- Joins both legs of a 2 kg walking robot to its waist.
- Datum: on the underside, z = 0, midway between the hip brackets and 3 mm in front of their centres; x left, y back, z up.
- Below: two hip brackets, 27 mm wide, centred at x = ±39, y = 3. Each is held by four M2.5 screws from below, at ±8 mm in x and ±12 mm in y from its centre.
- Above: the waist parts, held by four M2.5 screws from above at x = ±7, y = -6 and 13.
- Behind: ten leads, 2.2 mm thick, climb side by side in two layers with their front at y = 27. They need tying about 9 mm below the datum.
- Hanging features must stay between the hip brackets, whose inner edges are at x = ±25.5.
- Load: either hip drive can apply 2.7 N m sideways.
- Indoor use, frequent falls.
- 500 a year.

Screws arrive from both faces, and nuts would get in the way of the parts stacked there. So the plate itself is tapped: 2.5 mm of 5052-H32 gives an M2.5 screw five and a half turns.

The thickness also carries the hip. Between hip bracket and waist, the plate works alone, 34 mm deep. The drive's 2.7 N m gives 2,700 / (34 × 2.5² / 6) = 76 MPa. In 1.5 mm sheet it would be 212 MPa, above the yield of about 190 MPa.

The plate is 102 mm wide, which leaves 4 mm outside the outer screws. At the back, a 27 mm wide tail is bent down for the leads, well inside the hip brackets. Two 2.9 mm holes, 18 mm apart, take the tie. One laser-cut blank with a single bend makes the whole piece, which is then tapped and anodised.

The model, in build123d:

```python
"""Pelvis. Its underside is z = 0; a tail hangs at the back."""

import math
from build123d import *

SHEET = 1.5
TAP_PLATE = 2.5
TAPPED = 2.5
CLEAR = 2.9
HIP_X, HIP_Y = 39, 3
HIP_FORK_SCREWS = (16, 24)
PELVIS_W, PELVIS_FRONT, PELVIS_BACK = 102, -13, 21
TAB_W = 27
TAIL_Y = 27
TAIL_H = 29
LOOM_Z, LOOM_HALF = -13, 9  # the tie that holds the legs' leads to the tail; its height counts from 4 mm above the underside
WAIST_SCREWS = [(x, y) for x in (-7, 7) for y in (-6, 13)]
FRONT, SIDE, TOP = Plane.XZ, Plane.YZ, Plane.XY  # sketches in (x, z), (y, z) and (x, y)
Z = Vector(0, 0, 1)
FAR = 150


def outline(*corners):
    """A face through corners (u, v), or (u, v, radius) where they are rounded."""
    spots, turns = [Vector(c[0], c[1]) for c in corners], []
    for k, (spot, corner) in enumerate(zip(spots, corners)):
        back, ahead = (spots[k - 1] - spot).normalized(), (spots[(k + 1) % len(spots)] - spot).normalized()
        if len(corner) > 2 and corner[2]:
            half = math.acos(back.dot(ahead)) / 2
            run, rise = corner[2] / math.tan(half), corner[2] / math.sin(half) - corner[2]
            turns.append((spot + back * run, spot + (back + ahead).normalized() * rise, spot + ahead * run))
        else:
            turns.append((spot,))
    edges = []
    for turn, following in zip(turns, turns[1:] + turns[:1]):
        if len(turn) == 3:
            edges.append(Edge.make_three_point_arc(*turn))
        if (following[0] - turn[-1]).length > 1e-5:
            edges.append(Edge.make_line(turn[-1], following[0]))
    return Face(Wire(edges))


def rectangle(u0, v0, u1, v1, r=0):
    return outline((u0, v0, r), (u1, v0, r), (u1, v1, r), (u0, v1, r))


def symmetric(*half):
    """An outline from the corners of its right half, bottom to top."""
    return outline(*half, *[(-c[0], *c[1:]) for c in reversed(half)])


def strip(*path, thick=SHEET):
    """The section of a bent strip: path runs along one face, and the metal lies to its left."""
    spots = [Vector(*p) for p in path]
    ways = [(b - a).normalized() for a, b in zip(spots, spots[1:])]
    near, far = [], []
    for spot, before, after in zip(spots, ways[:1] + ways, ways + ways[-1:]):
        other, turn = spot + Z.cross(before + after) * (thick / (1 + before.dot(after))), before.cross(after).Z
        radii = (0, 0) if abs(turn) < 1e-9 else (2 * thick, thick) if turn > 0 else (thick, 2 * thick)
        near.append((spot.X, spot.Y, radii[0]))
        far.append((other.X, other.Y, radii[1]))
    return outline(*near, *reversed(far))


def level(plane, at):
    """The sketch plane, moved to that coordinate."""
    return plane.offset(-at if plane is FRONT else at)


def pad(plane, face, start, end, mode=Mode.ADD):
    """Extrudes a sketch between two coordinates."""
    with BuildSketch(level(plane, (start + end) / 2)) as sketch:
        add(face)
    extrude(sketch.sketch, amount=abs(end - start) / 2, both=True, mode=mode)


def pocket(plane, face, start=-FAR, end=FAR):
    pad(plane, face, start, end, Mode.SUBTRACT)


def trim(plane, face, start=-FAR, end=FAR):
    """Cuts away all that lies outside the sketch."""
    pocket(plane, rectangle(-FAR, -FAR, FAR, FAR).cut(face), start, end)


def holes(plane, points, d, start=-FAR, end=FAR):
    with BuildSketch() as sketch:
        with Locations(*points):
            Circle(d / 2)
    pocket(plane, sketch.sketch, start, end)


def grid(across, along, centre=(0, 0)):
    return [(centre[0] + i * across / 2, centre[1] + j * along / 2) for i in (-1, 1) for j in (-1, 1)]


def both(x, z):
    return [(-x, z), (x, z)]


with BuildPart() as pelvis:
    pad(SIDE, strip((TAIL_Y, TAP_PLATE - TAIL_H), (TAIL_Y, TAP_PLATE), (PELVIS_FRONT, TAP_PLATE), thick=TAP_PLATE), -PELVIS_W / 2, PELVIS_W / 2)
    trim(TOP, symmetric((PELVIS_W / 2, PELVIS_FRONT, 4), (PELVIS_W / 2, PELVIS_BACK, 4), (TAB_W / 2, PELVIS_BACK, 0.8), (TAB_W / 2, TAIL_Y + 1)))
    trim(FRONT, symmetric((TAB_W / 2, TAP_PLATE - TAIL_H, 3), (TAB_W / 2, TAP_PLATE + 1)), PELVIS_BACK + 1.5, FAR)
    holes(TOP, [p for side in (-1, 1) for p in grid(*HIP_FORK_SCREWS, (side * HIP_X, HIP_Y))], TAPPED)
    holes(TOP, WAIST_SCREWS, TAPPED)
    holes(FRONT, both(LOOM_HALF, LOOM_Z + TAP_PLATE + SHEET), CLEAR)

result = pelvis.part
```
